In a hanging mobile, this arm carries a matched pair of dragonflies, one on each end, and hangs from its own middle.

- Each load is 28 g and turns through a full circle of 89 mm radius about its hanging point. The two circles stay at least 20 mm apart.
- All three hanging points are rings of 1.5 mm wire, 9.5 mm outside, fixed to the arm: one on top at the middle, one on each end face. The load bears on each ring's far side, 8.75 mm from the arm's surface.
- The pair stays within 10 degrees of level if one load is 2 g heavy. Nobody adjusts it afterwards.
- A 20 N tug on either load leaves no bend.
- Outdoors under a roof.
- 10,000 a year.

Two 89 mm circles and a 20 mm gap need at least 198 mm between hanging points. An arch of 110 mm radius over 132° gives 208 mm with its rings on, so 30 mm stays clear.

The arch is there for balance. It puts the loads 84 mm below the pivot, so 2 g of error tilts the pair about 2°. A straight rod of the same span, hung from a ring on its back, would tilt about 14°.

I use 4 mm S355 rod. A tug swings the pulled end under the pivot, and the rod then bows 16 mm off the line of pull: 20 × 16 / 6.28 = 51 MPa, far below yield.

One radius from end to end means the rod is only cut and rolled. The ends are square, with a 0.8 mm chamfer that leaves a 2.4 mm flat for the ring. Copper plate and lacquer go on after the rings are brazed.

The part in CadQuery (millimetres):

```python
"""Level arm."""

import cadquery as cq

ROD = 4
ROD_CHAMFER = 0.8
ARCHES = {"Top arm": (180, 120), "Short arm": (150, 95), "Middle arm": (145, 107), "Long arm": (250, 71), "Level arm": (110, 132)}


def arch(diameter, radius, angle, end_chamfer=0):
    """Rod rolled about the y axis, with its crown on +z."""
    rod = (
        cq.Workplane("XY")
        .moveTo(-radius, 0)
        .circle(diameter / 2)
        .revolve(angle, (0, 0, 0), (0, 1, 0))
        .rotate((0, 0, 0), (0, 1, 0), 90 - angle / 2)
    )
    if end_chamfer:
        rod = rod.faces("%PLANE").edges().chamfer(end_chamfer)
    return rod


result = arch(ROD, *ARCHES["Level arm"], ROD_CHAMFER)
```
